- Closes the lower end of a wearable robot's back pack, round the oil manifold where the supply tether comes in.
- Datum: midway between two M4 threads in the manifold's rear face, which are 60 mm apart and level.
- Above: the back cover's lower edge, 88 mm up. There it is 336 mm wide and reaches 88 mm behind the datum. Over the middle 184 mm its hatch lid, which lies on the outside, hangs 2 mm below that edge.
- In front: the torso cover's edge, 78 mm ahead.
- Two hose couplings, up to 26 mm across, hang from the manifold 14 mm to either side, 32 and 14 mm ahead. An 8 mm cable comes down 3 mm behind the datum.
- The pelvis frame's rear face is 49 mm ahead, and its top 40 mm below. Over it two 8 mm hoses leave to each side, 47 mm ahead, 2 and 14 mm below.
- Dusty halls; painted look.
- 5 a year, none larger than 350 x 350 x 400 mm.

At 336 mm the widest edge still fits the machine, so this end of the pack can be one piece across both sides. It is printed in PA12 powder with 3 mm walls, then filled and painted, since five a year rule out a mould.

The upper edge repeats the back cover's outline and stops 0.3 mm below it. From there the shell narrows and runs in toward its floor, 60 mm below the screws.

Two 13 mm posts, nearly 60 mm long, stand on the manifold and carry the cover. Their screws go in from behind, down 8.5 mm bores.

The floor has a slot 92 mm wide that reaches 8 mm behind the datum, so couplings and cable hang freely and the cover comes off rearward without opening the tether. The hatch lid laps 1.7 mm over the upper edge, so it is taken off first. Lower down, the front edge is cut back to 42 mm ahead, up to 6 mm above the screws. That clears the pelvis frame and lets the leg hoses out on both sides.

The part in CadQuery (millimetres):

```python
"""Back tail. It is cut from one hull with the back cover above it, whose hatch, sleeve and hoist openings lie outside this part.

The origin is on the floor, 330 ahead of the brief's datum and 1060 below it; +y runs to the rear and +z up.
"""

import math
import cadquery as cq

HIP_Z = 940  # height of the hip roll and pitch axes
PELVIS_TOP = 80
MANIFOLD_BACK = 330
TAIL_SCREWS = (-30, 30)
WALL = 3
SEAM = 0.3
ARCH_BACK = 252
BACK_ROWS = [(1000, 112, 346, 225), (1050, 140, 386, 225), (1145, 168, 418, 225), (1290, 183, 434, 225), (1380, 180, 426, 225), (1445, 166, 408, 240), (1490, 148, 384, 278), (1526, 126, 364, 306)]
PANEL_HALF, PANEL_LOW = 92, 1146
CLEARANCE = {3: 3.4, 4: 4.5, 5: 5.5, 6: 6.6, 8: 9}
EDGE = 5  # edge radius of the hull's closed end
STEPS = 12  # sections lofted in each span


def sin(degrees):
    return math.sin(math.radians(degrees))


def cos(degrees):
    return math.cos(math.radians(degrees))


def both(half):
    """An outline from its half at +u."""
    return list(half) + [(-n[0], *n[1:]) for n in half[::-1]]


def blend(rows, t):
    """The sizes at t, on curves through the rows that never overshoot them."""
    k = next((i for i in range(len(rows) - 2) if t <= rows[i + 1][0]), len(rows) - 2)
    rates = [[(q - p) / (b[0] - a[0]) for p, q in zip(a[1:], b[1:])] for a, b in zip(rows, rows[1:])]
    slopes = [rates[0], *([2 * p * q / (p + q) if p * q > 0 else 0 for p, q in zip(a, b)] for a, b in zip(rates, rates[1:])), rates[-1]]
    h = rows[k + 1][0] - rows[k][0]
    s = (t - rows[k][0]) / h
    return [(1 + 2 * s) * (1 - s) ** 2 * a + s * (1 - s) ** 2 * h * p + s * s * (3 - 2 * s) * b + s * s * (s - 1) * h * q
            for a, b, p, q in zip(rows[k][1:], rows[k + 1][1:], slopes[k], slopes[k + 1])]


def inset(nodes, wall, ahead=None):
    """An outline moved in by wall; ahead is the same outline a step further on, whose slope thickens the wall."""
    points, later = [complex(*n[:2]) for n in nodes], [complex(*n[:2]) for n in ahead or nodes]
    lines = []
    for k, a in enumerate(points):
        j = (k + 1) % len(points)
        way = (points[j] - a) / abs(points[j] - a)
        slope = max(abs(((later[i] - points[i]) / way).imag) for i in (k, j))
        lines.append((a + 1j * way * wall * min(math.hypot(1, slope), 2.5), way))
    moved = []
    for k, node in enumerate(nodes):
        (a, come), (b, go) = lines[k - 1], lines[k]
        at = a + come * ((b - a) / go).imag / (come / go).imag
        moved.append((at.real, at.imag, max(node[2] - wall, 1)))
    return moved


def poles(z, nodes):
    """A section as Bezier curves: a cubic for each rounded corner, and a line to the next."""
    points = [complex(*n[:2]) for n in nodes]
    ways = [(b - a) / abs(b - a) for a, b in zip(points, points[1:] + points[:1])]
    corners = []
    for k, at in enumerate(points):
        come, go, r = ways[k - 1], ways[k], nodes[k][2]
        turn = math.atan2((go / come).imag, (go / come).real)
        centre = at - come * r * math.tan(turn / 2) + 1j * come * r
        half = come * complex(math.cos(turn / 2), math.sin(turn / 2))
        corners.append((centre - 1j * come * r, centre - 1j * half * r, centre - 1j * go * r))
    curves = []
    for (start, middle, end), (following, _, _) in zip(corners, corners[1:] + corners[:1]):
        rise, chord = middle - (start + end) / 2, end - start
        side = chord * 2 / 3 * (0.5 - 2 * abs(rise / chord) ** 2)
        curves += [[start, start + side + rise * 4 / 3, end - side + rise * 4 / 3, end], [end, following]]
    return [[cq.Vector(p.real, p.imag, z) for p in curve] for curve in curves]


def between(p, q, r, s, t):
    """The point at t on the cubic that passes p, q, r, s at 0, 1, 2, 3."""
    return (p * ((1 - t) * (2 - t) * (3 - t) / 6) + q * (t * (2 - t) * (3 - t) / 2)
            + r * (t * (t - 1) * (3 - t) / 2) + s * (t * (t - 1) * (t - 2) / 6))


def loft_span(span):
    """A smooth solid through the four sections of a span."""
    wires = []
    for j in range(STEPS + 1):
        t = 3 * j / STEPS
        edges = [cq.Edge.makeBezier([between(*points, t) for points in zip(*curves)]) for curves in zip(*span)]
        wires.append(cq.Wire.assembleEdges(edges))
    return cq.Solid.makeLoft(wires)


def back_section(half, rear, front):
    return both([(half, front, 6), (half, rear - min(48, (rear - front) / 2), 36), (PANEL_HALF + 4, rear, 30)])


def skin(wall=0):
    """The lower hull, lofted through its rows, with a rounded edge at its closed end; with wall, the room inside it."""

    def cut(t, more=0, past=0):
        nodes = inset(back_section(*blend(BACK_ROWS, t)), wall, back_section(*blend(BACK_ROWS, t + 1)))
        return poles(t + past, inset(nodes, more))

    places = [BACK_ROWS[0][0] + EDGE, *(row[0] for row in BACK_ROWS[1:4])]
    r = EDGE - wall
    spans = [[cut(places[0], r * (1 - cos(angle)), -r * sin(angle)) for angle in (75, 50, 25, 0)]]
    spans += [[cut(a + (b - a) * k / 3) for k in range(4)] for a, b in zip(places, places[1:])]
    lofts = [loft_span(span) for span in spans]
    faces = [face for solid in lofts for face in solid.Faces() if face.geomType() != "PLANE"]
    lids = [cq.Workplane(obj=lofts[0]).faces("<Z").val(), cq.Workplane(obj=lofts[-1]).faces(">Z").val()]
    return cq.Workplane(obj=cq.Solid.makeSolid(cq.Shell.makeShell(faces + lids)))


def block(x, y0, y1, z0, z1):
    return cq.Workplane("XY").box(2 * x, y1 - y0, z1 - z0, centered=(True, False, False)).translate((0, y0, z0))


lower = [(x, HIP_Z + PELVIS_TOP + 40) for x in TAIL_SCREWS]


def rods(seat, far, d):
    """Rods along y at the tail's screws."""
    return cq.Workplane("XZ", origin=(0, seat, 0)).pushPoints(lower).circle(d / 2).extrude(seat - far)


# the room inside, less the screw posts
room = skin(WALL).cut(rods(MANIFOLD_BACK, 450, 13))

result = (
    skin()
    .intersect(block(2000, -2000, 2000, 900, PANEL_LOW + 2 - SEAM))
    .cut(room)
    .cut(block(200, 200, ARCH_BACK + 1, 990, 1540))
    .cut(block(200, 240, 288, 990, 1066))  # pelvis block and leg hoses
    .cut(block(46, 240, 338, 990, 1030).edges("|Z").fillet(8))  # tether
    # holes for M4 button screws, sunk to leave WALL over the seat
    .cut(rods(MANIFOLD_BACK - 1, 460, CLEARANCE[4]))
    .cut(rods(MANIFOLD_BACK + WALL, 460, 8.5))
)
```
